Each suction pad of a sheet lifter hangs on a vertical rod that slides between two springs. Take z = 0 at the lower end of the lower spring. Two bronze bushes with an 18 mm bore guide the rod between z = 57 and 97, and the upper spring ends at z = 196. Both springs sit on cups with an 18 mm bore and a 4 mm flange, which has a 16.5 mm hole. Under the lower cup comes a ball head, tapped M16 to a depth of 20 mm; on the upper cup go two M16 nuts, each 14.8 mm high. The pad pulls with up to 1,010 N, twice that in the proof test, and may be knocked sideways. Tools must not mark the sliding surface. 1,600 are needed a year.

The springs' outer ends lie 196 mm apart, so the shank is 196 mm long and its shoulders locate both cups. It is ground to 17.9 mm, 0.1 mm under the bushes' bore.

- **Lower end:** 20 mm long, threaded M16 beyond its relief. The cup's flange takes 4 mm, which leaves 16 mm, one diameter, in the ball head.
- **Upper end:** 44 mm long, threaded the same way. Flange and nuts take 33.6 mm.
- **Reliefs:** 13 mm across and 4 mm long behind each thread. They lie inside the flanges, so the cups seat squarely on the shoulders.
- **Key socket:** 8 mm across flats and 10 mm deep in the top. It holds the stem while head and nuts are tightened, so nothing grips the shank.

The ball head is tightened to 20 N m, which stretches the lower relief with about 20 N m / (0.2 × 16 mm) = 6,250 N, or 47 MPa over its 133 mm². In the proof test the pull adds at most 2,020 N / 133 mm² = 15 MPa, which makes 62 MPa. That would not call for 42CrMo4; I choose it for the side knocks, which I have not calculated. The ends are turned from bright bar, the socket is broached, and the shank is ground and then zinc-plated.

The part in CadQuery (millimetres):

```python
"""Stem."""

import math
import cadquery as cq

M16 = (16, 2)
BEAM_Z = 215
BEAM_SLEEVE = 90
ARM = 50
ARM_Z = BEAM_Z - BEAM_SLEEVE / 2 - ARM / 2
GUIDE_HALF = 17
GUIDE_DROP = 13  # the bushes sit so far below the crossarm's middle, which gives the upper spring its length
GUIDE_Z = ARM_Z - GUIDE_DROP
BUSH_FLANGE = 3
STEM_D = 17.9
STEM_LOW_THREAD, STEM_TOP_THREAD, RELIEF_D, RELIEF = 20, 44, 13, 4
STEM_KEY, STEM_SOCKET, STEM_DRILL_DEPTH = 8, 10, 13  # a key in its top holds the stem while ball head and nuts are tightened
LOWER_SPRING, UPPER_SPRING = 57, 99
LOW_SEAT_Z, TOP_SEAT_Z = GUIDE_Z - GUIDE_HALF - BUSH_FLANGE, GUIDE_Z + GUIDE_HALF + BUSH_FLANGE
LOW_CUP_Z, TOP_CUP_Z = LOW_SEAT_Z - LOWER_SPRING, TOP_SEAT_Z + UPPER_SPRING
STEM_SHANK = TOP_CUP_Z - LOW_CUP_Z


def point_depth(d, angle=118):
    return d / 2 / math.tan(math.radians(angle / 2))


def stem_end(length):
    """One threaded end as (radius, distance from the shoulder), from its tip to the shank."""
    r = M16[0] / 2
    return [(r - 1.5, length), (r, length - 1.5), (r, RELIEF), (RELIEF_D / 2, RELIEF), (RELIEF_D / 2, 0), (STEM_D / 2, 0)]


low = [(r, -s) for r, s in stem_end(STEM_LOW_THREAD)]
top = [(r, STEM_SHANK + s) for r, s in reversed(stem_end(STEM_TOP_THREAD))]
tip = STEM_SHANK + STEM_TOP_THREAD
floor = tip - STEM_DRILL_DEPTH
socket = (
    cq.Workplane("XY", origin=(0, 0, tip))
    .polygon(6, STEM_KEY / math.cos(math.radians(30)))
    .extrude(-STEM_SOCKET)
)
stem = (
    cq.Workplane("XZ")
    .polyline([(0, low[0][1]), *low, *top, (STEM_KEY / 2, tip), (STEM_KEY / 2, floor), (0, floor - point_depth(STEM_KEY))])
    .close()
    .revolve(360, (0, 0), (0, 1))
    .cut(socket)
)

result = stem
```
